Four clamps, all alike, grip the top and bottom yokes of a transformer core from front and rear. They also hold its coils down and take the lifting eyes. Datum: the middle of the clamp's face toward the core.

- Legs stand at 0 and ±540 mm along the clamp, each with a 20 mm locating pin at mid-height.
- M20 clamp studs: ±685 mm along, ±50 mm high.
- Coil side, 125 mm from mid-height: M16 tie rods at ±270 mm, 51 mm out from the core face. Two coil supports a leg, 123 mm to each side of it and 44 mm out, have 16 mm dowels or screws, with 3.5 kN on each.
- Far side, also at 125 mm: M30 eye bolts at ±270 mm (13.5 kN, from slings that lean inward by up to 30° from the vertical), M20 foot bolts at the legs and an M12 earth bolt at +90 mm, all 51 mm out.
- Cooling air must reach the coil ends between the supports.
- 400 a year.

The fixings lie in three planes: one against the core and two square to it, 250 mm apart. A channel offers exactly these, so the clamp is 8 mm mild steel, laser cut and bent, 250 mm high, 85 mm deep and 1480 mm long. Every hole is cut in the flat.

- **One part for four places:** each clamp has the holes for both yokes, so some stay empty.
- **Lifting:** eye bolt and tie rod share one axis, so the upright part of the pull runs straight down to the lower clamps. Ribs are welded in beside it. The level part, up to 13.5 kN × sin 30° = 6.8 kN, passes through the flange into the web.
- **Air:** the flange over the coils has a notch at each leg, 220 mm wide at the edge, 160 mm at the root and 44 mm deep. Its root corners are rounded to 20 mm.
- **Flange strength:** a coil screw acts 26 mm from the bend, 3.5 kN × 26 mm = 91 N·m. Spread over about 75 mm of 8 mm plate, that is some 110 MPa.

The pin holes are 22 mm, which allows for the position of three legs. The clamp is powder coated once welded.

The model, in build123d:

```python
"""Yoke clamp. The flange at +y faces the coils: it is notched for air, and takes the blocks' dowels or pressure screws. The other takes the feet or the eye bolts."""

from math import cos, radians, sin
from build123d import *

PACKETS = ((220, 76), (200, 120), (170, 160), (130, 190), (80, 216))  # strip width and stack
LEG_PITCH = 540
STRAP_T = 5
LINER_T = 1
PIN_D = 20
CLAMP_L, CLAMP_H, CLAMP_FLANGE, CLAMP_T, CLAMP_R, CLAMP_BOLT_OUT = 1480, 250, 85, 8, 10, 51
NOTCH_MOUTH, NOTCH_ROOT, NOTCH_DEEP, NOTCH_R = 220, 160, 44, 20
STUD_X = 685
STUD_PITCH = 100
EARTH_X = 90
BLOCK_ANGLE = 52
BLOCK_SEAT_R = 200
DOWEL_D = 16
CLEAR = {4: 4.5, 6: 7, 8: 9, 10: 11, 12: 13.5, 16: 18, 20: 22, 30: 33}
EYE_THREAD = 30
YOKE_FACE, CORE_STACK = PACKETS[-1]
LEG_XS = (LEG_PITCH, 0, -LEG_PITCH)  # phases 1, 2, 3
TIE_XS = (-LEG_PITCH / 2, LEG_PITCH / 2)
CLAMP_Y = CORE_STACK / 2 + LINER_T + STRAP_T
BLOCK_XS = [x + s * BLOCK_SEAT_R * cos(radians(BLOCK_ANGLE)) for x in LEG_XS for s in (-1, 1)]
BLOCK_Y = BLOCK_SEAT_R * sin(radians(BLOCK_ANGLE))
BOTH = (-1, 1)


def outline(points):
    """A face through the points, looking up."""
    turn = sum(a[0] * b[1] - a[1] * b[0] for a, b in zip(points, [*points[1:], points[0]]))
    return Face(Wire.make_polygon(points if turn > 0 else points[::-1]))


def folded(points, thickness, radii):
    """The section of a folded sheet whose middle line runs through the points; radii: inside, one for all bends or one each."""
    points = [Vector(*p) for p in points]
    ways = [(b - a).normalized() for a, b in zip(points, points[1:])]
    lefts = [Vector(-w.Y, w.X) for w in ways]
    halves = [(a + b) * (thickness / 2 / (1 + a.dot(b))) for a, b in zip([lefts[0], *lefts], [*lefts, lefts[-1]])]
    rim = [p - h for p, h in zip(points, halves)] + [p + h for p, h in zip(points, halves)][::-1]
    with BuildSketch(mode=Mode.PRIVATE) as section:
        add(outline([(p.X, p.Y) for p in rim]))
        for k in range(1, len(points) - 1):
            radius = radii[k - 1] if isinstance(radii, tuple) else radii
            inward = halves[k] if ways[k - 1].cross(ways[k]).Z > 0 else -halves[k]
            fillet(section.vertices().sort_by_distance(points[k] + inward)[0], radius)
            fillet(section.vertices().sort_by_distance(points[k] - inward)[0], radius + thickness)
    return section.sketch


def channel(width, deep, thickness, radius):
    """The section of a folded channel: its back on the x axis, its flanges toward -y."""
    x, y = (width - thickness) / 2, -thickness / 2
    return folded([(-x, -deep), (-x, y), (x, y), (x, -deep)], thickness, radius)


def pierce(points, size, plane=Plane.XY, reach=30, square=False):
    """Cuts round or square holes at points of a plane, so far to each side of it."""
    with BuildSketch(plane, mode=Mode.PRIVATE) as holes:
        with Locations(*points):
            Rectangle(size, size) if square else Circle(size / 2)
    extrude(holes.sketch, reach, both=True, mode=Mode.SUBTRACT)


coil_side, far_side = Plane.XZ.offset(-CLAMP_H / 2), Plane.XZ.offset(CLAMP_H / 2)
root = NOTCH_DEEP - CLAMP_FLANGE
notch = [(-NOTCH_MOUTH / 2, -CLAMP_FLANGE), (NOTCH_MOUTH / 2, -CLAMP_FLANGE), (NOTCH_ROOT / 2, root), (-NOTCH_ROOT / 2, root)]
with BuildPart() as part:
    extrude(Plane.YZ * channel(CLAMP_H, CLAMP_FLANGE, CLAMP_T, CLAMP_R), CLAMP_L / 2, both=True)
    with BuildSketch(coil_side) as notches:
        with Locations(*[(x, 0) for x in LEG_XS]):
            add(outline(notch))
        fillet(notches.vertices().group_by(Axis.Y)[-1], NOTCH_R)
    extrude(amount=CLAMP_T, mode=Mode.SUBTRACT)
    pierce([(s * STUD_X, k * STUD_PITCH / 2) for s in BOTH for k in BOTH], CLEAR[20])
    pierce([(x, 0) for x in LEG_XS], CLEAR[PIN_D])
    pierce([(x, -CLAMP_BOLT_OUT) for x in TIE_XS], CLEAR[16], coil_side)
    pierce([(x, -CLAMP_BOLT_OUT) for x in TIE_XS], CLEAR[EYE_THREAD], far_side)
    pierce([(x, CLAMP_Y - BLOCK_Y) for x in BLOCK_XS], CLEAR[DOWEL_D], coil_side)
    pierce([(x, -CLAMP_BOLT_OUT) for x in LEG_XS], CLEAR[20], far_side)
    pierce([(EARTH_X, -CLAMP_BOLT_OUT)], CLEAR[12], far_side)

result = part.part
```
